Under a spraying drone, each leg ends on a skid that lies on the ground in foam sleeves. Two of these pieces clamp round the crossing, one from each side. Datum: where the two tube axes cross, at 90°.

- Both tubes are carbon, 20 mm outside and 17 mm bore.
- The skid runs straight through. It has a 5 mm hole through both walls at the datum, square to the plane of the tubes.
- The leg's end stops 10.8 mm from the datum.
- The foam sleeves are 40 mm across. They leave 24 mm of the skid bare on each side of the datum, and the joint must stay within that and off the ground.
- The joint must fix the leg's place along the skid and stop the skid from turning.
- A hard landing puts 211 N on each leg, 20° off its axis.
- Stones, mud and wet stubble; the workshop must be able to change a skid with hand tools.
- 2,400 pieces a year, one shape for both sides.

Split along the plane of both tubes, the joint becomes two open half-shells. They leave a plain two-part mould without side cores, and 2,400 a year of one shape pay for it. PA6-GF30 is tough enough for stones and doesn't corrode.

The shell is 28 mm across on the skid and 27 mm on the leg, so its walls are 4 and 3.5 mm. It is 48 mm long on the skid and reaches 46 mm up the leg, which gives the leg 35 mm of grip. If a landing makes the leg slip, it comes to rest on the skid after 0.8 mm.

A tapered peg, 4.8 mm at its root, stands in the bore and enters the skid's hole. It fixes spacing and rotation without a screw through the tube.

Ears fill the two corners between the tubes, with an M3 hole in each, so two screws clamp both tubes. The halves stay 1 mm apart, so the screws always draw on the tubes.

The model, in FreeCAD:

```python
"""Tee half. The skid lies along x and the leg along y."""

import math
import FreeCAD as App
import Part
from FreeCAD import Vector

CLEAR = {3: 3.4, 4: 4.5}
DRAFT = 1.5
PINCH = 1  # gap that a clamp's screws draw on
LEG_D = 20
LEG_BORE = 17
TEE_D, TEE_L, TEE_H, TEE_SCREW, TEE_EAR_T, TEE_PEG = 28, 48, 46, 18.5, 4, 5


def rod(d, start, end):
    """A cylinder between two points."""
    way = Vector(*end) - Vector(*start)
    return Part.makeCylinder(d / 2, way.Length, Vector(*start), way)


def span(size):
    return -size / 2, size / 2


def drafted(xs, ys, z0, z1, draft=DRAFT):
    """A block that narrows from z0 toward z1."""
    lean = abs(z1 - z0) * math.tan(math.radians(draft))
    wires = []
    for z, e in ((z0, 0), (z1, lean)):
        x0, x1 = xs[0] + e, xs[1] - e
        y0, y1 = ys[0] + e, ys[1] - e
        wires.append(Part.makePolygon([
            Vector(x0, y0, z), Vector(x1, y0, z), Vector(x1, y1, z), Vector(x0, y1, z), Vector(x0, y0, z)]))
    return Part.makeLoft(wires, True, True)


def rounded(xs, ys, r, z, inset=0):
    """A rectangle's outline with corners of radius r, drawn in by inset."""
    corners = (
        (xs[1] - r, ys[1] - r, 0),
        (xs[0] + r, ys[1] - r, 90),
        (xs[0] + r, ys[0] + r, 180),
        (xs[1] - r, ys[0] + r, 270),
    )
    arcs = [Part.makeCircle(r - inset, Vector(x, y, z), Vector(0, 0, 1), a, a + 90) for x, y, a in corners]
    edges = []
    for arc, following in zip(arcs, arcs[1:] + arcs[:1]):
        edges += [arc, Part.makeLine(arc.Vertexes[-1].Point, following.Vertexes[0].Point)]
    return Part.Wire(edges)


face = PINCH / 2

# the rods run toward the low end, which puts their seams below the part
tee = rod(TEE_D, (TEE_L, 0, 0), (-TEE_L, 0, 0))
tee = tee.fuse(rod(TEE_D - 1, (0, TEE_H + 1, 0), (0, 0, 0)))
tee = tee.common(drafted(span(TEE_L), (-TEE_D, TEE_H), face, TEE_D))

ear_xs, ear_ys = span(TEE_L - 1), (0, TEE_SCREW + 6)
ear_lean = (TEE_EAR_T - face) * math.tan(math.radians(2))
ears = Part.makeLoft([
    rounded(ear_xs, ear_ys, 5, face),
    rounded(ear_xs, ear_ys, 5, TEE_EAR_T, ear_lean),
], True, True)
tee = tee.fuse(ears).removeSplitter()

tee = tee.cut(rod(LEG_D, (TEE_L, 0, 0), (-TEE_L, 0, 0)))
# this bore ends within the peg's footprint
tee = tee.cut(rod(LEG_D, (0, TEE_H + 1, 0), (0, 1, 0)))

# peg that sets the legs' spacing on the skid
peg_top, peg_tip = LEG_D / 2 + 0.5, LEG_BORE / 2 - 0.5
peg_r = (TEE_PEG - 0.2) / 2
peg_h = peg_top - peg_tip
peg = Part.makeCone(peg_r - peg_h * math.tan(math.radians(DRAFT)), peg_r, peg_h, Vector(0, 0, peg_tip))
tee = tee.fuse(peg).removeSplitter()

for x in (-TEE_SCREW, TEE_SCREW):
    tee = tee.cut(Part.makeCylinder(CLEAR[3] / 2, TEE_D, Vector(x, TEE_SCREW, 0)))

result = tee.removeSplitter()
Part.show(result)
```
